A wheel motor's fixed 16 mm shaft lies across a suspension arm, its axis 18.5 mm above the arm's top face, with a flat on its underside 6.5 mm from that axis and 42 mm long. This part fills the space beneath the flat and keeps the shaft from turning under a peak of 15 N m, while a clamp 40 mm along the shaft by 50 mm across presses down from above. Measured from the clamp's centre, with x along the shaft, four M6 screws pass from arm to clamp at (±10, ±17), and two 6 mm dowels at (0, ±17) must locate clamp and arm to each other; 4,000 are needed a year.

The part is a spacer that also resists torque. The space under the flat is 18.5 - 6.5 = 12 mm, so a 12 x 50 mm flat bar fits without milling. It is sawn to 40 mm, the length of the clamp above.

The flat is 9.3 mm wide. Tightened to about 9 kN each, the four screws press the shaft down with 36 kN, which is 97 MPa over 9.3 x 40 mm. The 15 N m adds 15,000 / (40 x 9.3² / 6) = 26 MPa at one edge, so the pressure peaks at about 123 MPa. 6061-T6 yields at about 275 MPa, over twice that, so steel isn't needed.

The two dowel holes are reamed to 5.98 mm, so the dowels are pressed in here and stick out both ways into arm and clamp. The pad then carries the location for both neighbours and can't lose its pins during assembly. The screw holes are a free 6.6 mm, so the screws only clamp. All six holes are made in one jig.

The part in build123d (millimetres):

```python
"""Axle pad. Lies under the flat of the motor's shaft, and so takes its torque. Its two dowels locate the clamp on the arm."""

from build123d import *

SIDES = (1, -1)


def grid(centre, dx, dy):
    """The corners of a hole pattern; a pitch of 0 gives a pair."""
    return sorted({(centre[0] + i * dx / 2, centre[1] + j * dy / 2) for i in SIDES for j in SIDES})


CLEAR = {3: 3.4, 3.5: 3.9, 4: 4.5, 5: 5.5, 6: 6.6}  # clearance holes
DOWEL_TIGHT = 5.98
CLAMP = (40, 50, 40)
PAD_T = 12
CLAMP_HOLES = grid((0, 0), 20, 34)
CLAMP_DOWELS = grid((0, 0), 0, 34)
LOW = (Align.CENTER, Align.CENTER, Align.MIN)
FAR = 600  # ample depth for a through hole


def discs(plane, points, d):
    with BuildSketch(plane) as sketch:
        with Locations(*points):
            Circle(d / 2)
    return sketch.sketch


def drill(plane, points, d, depth=None):
    """Holes in the piece being built: through all, or to a depth below the plane."""
    extrude(discs(plane, points, d), -(depth or FAR), both=depth is None, mode=Mode.SUBTRACT)


with BuildPart() as pad:
    Box(*CLAMP[:2], PAD_T, align=LOW)
    drill(Plane.XY, CLAMP_HOLES, CLEAR[6])
    drill(Plane.XY, CLAMP_DOWELS, DOWEL_TIGHT)

result = pad.part
```
